A spraying drone keeps its power boards in two bays between a floor and a deck. This part closes half of a bay's outer side against spray. Coordinates are in mm from the aircraft's middle at arm height.

- Floor and deck faces: z = ±25. Sealant joins all edges.
- Start: the rail's outer face, y = 180, which ends at x = 198.
- Side arm: a 40 mm tube heading 68.5° from x. Its clamp, 58 wide, ends in a face centred on (238.2, 175.0); pass just outside it.
- End arm: a 40 mm tube along y = 0. Its clamp, 58 wide, ends at x = 317. Finish at y = 0, where the other half meets.
- Keep clear of a canopy bracket that fills x over 294, y from 70 to 93.
- Pass outside the front bay's 20 mm cable holes, centred on (285, ±120), and their grommets.
- One shape must serve both halves of both bays, turned over as needed.
- No load beyond handling. 800 a year.

The wall carries nothing, so 0.5 mm 5052 sheet is enough, laser-cut flat and bent. It is 49.8 high, which leaves 0.1 mm for sealant at floor and deck.

Six bends take the strip from the rail out past the side arm's clamp, inward round the bracket at x = 290, and out again to x = 318 in front of the end arm's clamp. It passes about 0.75 mm outside each clamp. The bends have a 1 mm inside radius.

The side arm gets a 40.6 mm hole, 0.3 mm clear all round for sealant, with 4.6 mm of sheet left above and below. At the end arm the strip stops in half such a hole, and its partner supplies the other half. Both openings are centred on the wall's height, so the same piece turned over fits the opposite side.

The part in OpenSCAD (millimetres):

```openscad
// Bay wall.

$fn = 96;

END_MOTOR_X = 825;
SIDE_MOTOR = [512, 870];
SIDE_HEADING = 68.5;
END_REACH = 416;  // hinge pin to rotor
SIDE_REACH = 655;
RAIL_Y = 170;
RAIL_W = 20;
RAIL_H = 50;

// the walls that close the bays
WALL_T = 0.5;  // sheet
WALL_R = 1;  // bends
WALL_AT = -91;  // place along an arm from its hinge pin
WALL_HOLE = 40.6;  // hole round its stub
WALL_START = 196;  // on the rail
WALL_ENDS = [36, -67];  // to each side of the side arm
WALL_JOG = [[301, 104], [290, 93], [290, 66]];  // round the canopy's bracket
BOND = 0.1;  // line of sealant at the wall's edges
BEND_STEPS = 16;

// motor, heading, reach
ARMS = [
    [[END_MOTOR_X, 0], 0, END_REACH],
    [SIDE_MOTOR, SIDE_HEADING, SIDE_REACH]
];

WALL_IN = WALL_T / 2 + BOND;  // of a wall's middle from the face or edge that it meets
WALL_H = RAIL_H - 2 * BOND;  // its height
WALL_HOLES = [for (arm = ARMS) arm[0] + (WALL_AT - arm[2]) * [cos(arm[1]), sin(arm[1])]];

function left(a) = [-sin(a), cos(a)];
function heading(p, q) = atan2(q[1] - p[1], q[0] - p[0]);

// Points of the bend at corner q, shifted to the left of the line by d.
function bend(p, q, s, r, d) =
    let (
        a = heading(p, q),
        turn = heading(q, s) - a,
        side = sign(turn),
        start = q - r * tan(abs(turn) / 2) * [cos(a), sin(a)],
        centre = start + side * r * left(a)
    )
    [for (i = [0:BEND_STEPS]) centre - (side * r - d) * left(a + turn * i / BEND_STEPS)];

// The line through the corners, with its bends, shifted to the left by d.
function edge(corners, d) =
    let (n = len(corners))
    [
        corners[0] + d * left(heading(corners[0], corners[1])),
        for (i = [1:n - 2])
            each bend(corners[i - 1], corners[i], corners[i + 1], WALL_R + WALL_T / 2, d),
        corners[n - 1] + d * left(heading(corners[n - 2], corners[n - 1]))
    ];

function reversed(points) = [for (i = [len(points) - 1:-1:0]) points[i]];

// A strip that stands between floor and deck, bedded in sealant all round.
module wall(corners) {
    linear_extrude(height = WALL_H, center = true)
        polygon(concat(edge(corners, -WALL_T / 2), reversed(edge(corners, WALL_T / 2))));
}

// Half of a bay's outer wall, from the rail's end round the side arm to the end arm; turned over, it is the other half.
function bay_wall_line() =
    let (end = WALL_HOLES[0][0], jog = WALL_JOG[len(WALL_JOG) - 1])
    concat(
        [[WALL_START, RAIL_Y + RAIL_W / 2 + WALL_IN]],
        [for (across = WALL_ENDS) WALL_HOLES[1] + across * left(SIDE_HEADING)],
        WALL_JOG,
        [[end, jog[1] - (end - jog[0])], [end, BOND]]
    );

difference() {
    wall(bay_wall_line());
    for (i = [0:len(ARMS) - 1])
        translate(WALL_HOLES[i])
            rotate([0, 90, ARMS[i][1]])
                cylinder(d = WALL_HOLE, h = 2 * WALL_T, center = true);
}
```
